Background: a sweeping wheel across the front of a pool skimmer is driven at one end. This piece joins it to the drive shaft and lets the owner take it off by hand.
- Shaft: 6 mm, with a flat 2.4 mm from the axis along its last 9.1 mm. A tapped M3 hole crosses the flat 3.7 mm from the end. A fixed nut lies 10 mm behind the end.
- The wheel's end face stands 10.9 mm beyond the shaft's end. From it, a cross points at the shaft: one bar 2.4 x 16 mm and 5.8 mm long, the other 2.4 x 9.1 mm and 3.9 mm long. The long bar's ends are chamfered 0.6 mm.
- The wheel comes in from the side, at right angles to the M3 screw.
- Free radius 10.9 mm.
- 0.06 N m running, 0.20 N m jammed, both ways.
- Chlorinated water.
- 20,000 a year.

Sideways entry rules out a plain socket, so the hub ends in an open fork, 8.9 mm deep. The wheel's long bar slides into a slot between two stiff jaws, which carry the torque. A jam puts 0.20 N m / 7 mm = 29 N on the bar, about 3 MPa over the 1.7 x 5.4 mm that bears. The slot widens with its draft: along the bar it is 0.3 to 0.4 mm wider than the bar's 2.4 mm. Its mouth is chamfered, so the wheel finds it by feel.

Holding is a separate job. Two sprung fingers close behind the short bar. Each overlaps it by about 0.5 mm, with a long ramp going in and a shorter one coming out, so a firm pull frees it.

On the shaft side, a D-shaped bore takes the torque and one M3 screw stops the hub sliding off. The body is 17 mm across, cored round the bore to keep the walls even.

PP suits the chlorine and the springing fingers. The hub is moulded with its parting at the fork's floor and one slide for the screw.

The part in FreeCAD (millimetres):

```python
"""Drive hub. The driven bearing of the collecting wheel: the wheel's key snaps into its fork from the side. z runs along the shaft toward the wheel; the shaft ends at z = 17."""

import math
import FreeCAD as App
import Part
from FreeCAD import Vector

PIN_DRAFT = 0.6
AFT = Vector(0, 1, 0)
HUB_D, HUB_END = 17, 27.5
KEY_R = 4.55
KEY_THICK = 2.4
KEY_BARB = 0.5
SHAFT_D = 5.99
SHAFT_END = 17
HUB_START, HUB_FLOOR = 8.2, SHAFT_END + 1.6
SHAFT_FLAT = 2.4
CROSS_Z = 13.3
HUB_SEAT = 5.4
HUB_BORE = 6.4


def slope(angle):
    return math.tan(math.radians(angle))


def directions(points, i):
    """The directions of the edges into and out of a corner."""
    into = (points[i] - points[i - 1]).normalize()
    out = (points[(i + 1) % len(points)] - points[i]).normalize()
    return into, out


def outline(corners, z):
    """A wire at z through corners (x, y, radius)."""
    points = [Vector(x, y, z) for x, y, radius in corners]
    ends, arcs = [], []
    for i, (x, y, radius) in enumerate(corners):
        p = points[i]
        into, out = directions(points, i)
        half = into.getAngle(out) / 2
        reach = radius * math.tan(half)
        start, end = p - into * reach, p + out * reach
        ends.append((start, end))
        if radius:
            middle = p + (out - into).normalize() * (radius / math.cos(half) - radius)
            arcs.append([Part.Arc(start, middle, end).toShape()])
        else:
            arcs.append([])
    edges = []
    for i in range(len(corners)):
        edges.append(Part.LineSegment(ends[i - 1][1], ends[i][0]).toShape())
        edges += arcs[i]
    return Part.Wire(edges)


def symmetric(corners):
    """Corners whose right half is given."""
    return [*corners, *((-x, y, r) for x, y, r in reversed(corners))]


def oblong(x0, x1, y0, y1):
    return [(x0, y0, 0), (x1, y0, 0), (x1, y1, 0), (x0, y1, 0)]


def grown(corners, by):
    """Counterclockwise corners, moved outward with their edges."""
    points = [Vector(x, y, 0) for x, y, radius in corners]
    moved = []
    for i, (x, y, radius) in enumerate(corners):
        into, out = directions(points, i)
        n1, n2 = Vector(into.y, -into.x, 0), Vector(out.y, -out.x, 0)
        p = points[i] + (n1 + n2) * (by / (1 + n1.dot(n2)))
        moved.append((p.x, p.y, radius))
    return moved


def drafted(corners, z0, z1, angle):
    """The outline at z0, drawn to z1 and narrowing by the angle on the way."""
    by = abs(z1 - z0) * slope(angle)
    return Part.makeLoft([outline(corners, z0), outline(grown(corners, -by), z1)], True, True)


def flared(corners, z0, z1, angle):
    """The outline at z0, drawn to z1 and widening by the angle on the way."""
    return drafted(corners, z0, z1, -angle)


def pin(root, tip, d, angle):
    """A boss or cored hole along z, d across at the tip and wider at the root."""
    high, way = abs(tip - root), math.copysign(1, tip - root)
    return Part.makeCone(d / 2 + high * slope(angle), d / 2, high, Vector(0, 0, root), Vector(0, 0, way))


def lead_in(r, z):
    """The chamfer at the mouth of a bore that opens down."""
    base = Vector(0, 0, z)
    return Part.makeCone(r + 0.4, r - 0.1, 0.5, base).cut(Part.makeCylinder(r - 0.1, 0.5, base))


def d_bore(d, flat, z0, z1, angle):
    """A round bore with a flat toward +y, d across at z0 and wider at z1."""
    return pin(z1, z0, d, angle).common(flared(oblong(-d, d, -d, flat), z0, z1, angle))


def hub_screw_hole():
    """The hole and the seat for a hub's screw, along y."""
    hole = Part.makeCylinder(3.3 / 2, HUB_SEAT, Vector(0, 1, CROSS_Z), AFT)
    high = 32 - HUB_SEAT
    seat = Part.makeCone(HUB_BORE / 2, HUB_BORE / 2 + high * slope(PIN_DRAFT), high, Vector(0, HUB_SEAT, CROSS_Z), AFT)
    return hole.fuse(seat)


hub = Part.makeCone(HUB_D / 2 - 0.2, HUB_D / 2, HUB_FLOOR - HUB_START, Vector(0, 0, HUB_START))
hub = hub.fuse(Part.makeCone(HUB_D / 2, HUB_D / 2 - 0.15, HUB_END - HUB_FLOOR, Vector(0, 0, HUB_FLOOR))).removeSplitter()

# cored round the shaft's socket, but for the screw's seat
core = pin(HUB_START - 1, SHAFT_END - 0.4, HUB_D - 3.8, 0.6)
core = core.cut(pin(SHAFT_END, HUB_START - 2, SHAFT_D + 3.4, 0.6))
core = core.cut(drafted(oblong(-4.6, 4.6, 0, 12), SHAFT_END, HUB_START - 2, 0.6))
hub = hub.cut(core)
hub = hub.cut(d_bore(SHAFT_D + 0.06, SHAFT_FLAT, SHAFT_END + 0.2, HUB_START - 1, 0.55))
hub = hub.cut(lead_in(SHAFT_D / 2 + 0.1, HUB_START))
hub = hub.cut(hub_screw_hole()).removeSplitter()

# two stiff jaws and the slot between them carry the torque; its mouth is chamfered
slot = KEY_THICK / 2 + 0.12
sections = []
for z in (HUB_FLOOR, HUB_END + 0.2):
    # the jaws' corners are rounder toward the floor
    radius = (HUB_END + 1 - z) * slope(0.55)
    corners = symmetric([(slot, -12, 0), (slot, -KEY_R - 1.15, radius), (slot + 1.3, -KEY_R + 0.9, 0), (slot + 1.3, 1, 0)])
    sections.append(outline(grown(corners, (z - HUB_FLOOR) * slope(0.55)), z))
way_in = Part.makeLoft(sections, True, True)
way_in.rotate(Vector(0, 0, 0), Vector(0, 0, 1), -90)
hub = hub.cut(pin(HUB_END + 1, HUB_FLOOR, 2 * KEY_R + 0.2, 0.55))
hub = hub.cut(flared(oblong(0.2, 12, -12, 12), HUB_FLOOR, HUB_END + 1, 0.55))
hub = hub.cut(way_in).removeSplitter()

# two sprung fingers shut behind the key: a long ramp in, a short one out
barb, back = KEY_R - KEY_BARB - 0.06, KEY_R + 1.15
plan = [(1.3, KEY_R, 0), (2.1, barb, 0), (2.6, barb, 0), (4.6, KEY_R + 0.25, 0), (4.6, back, 0), (1.3, back, 0)]
finger = drafted(plan, HUB_FLOOR, HUB_END, 0.55)
hub = hub.multiFuse([finger, finger.mirror(Vector(0, 0, 0), Vector(0, 1, 0))])

result = hub.removeSplitter()
Part.show(result)
```
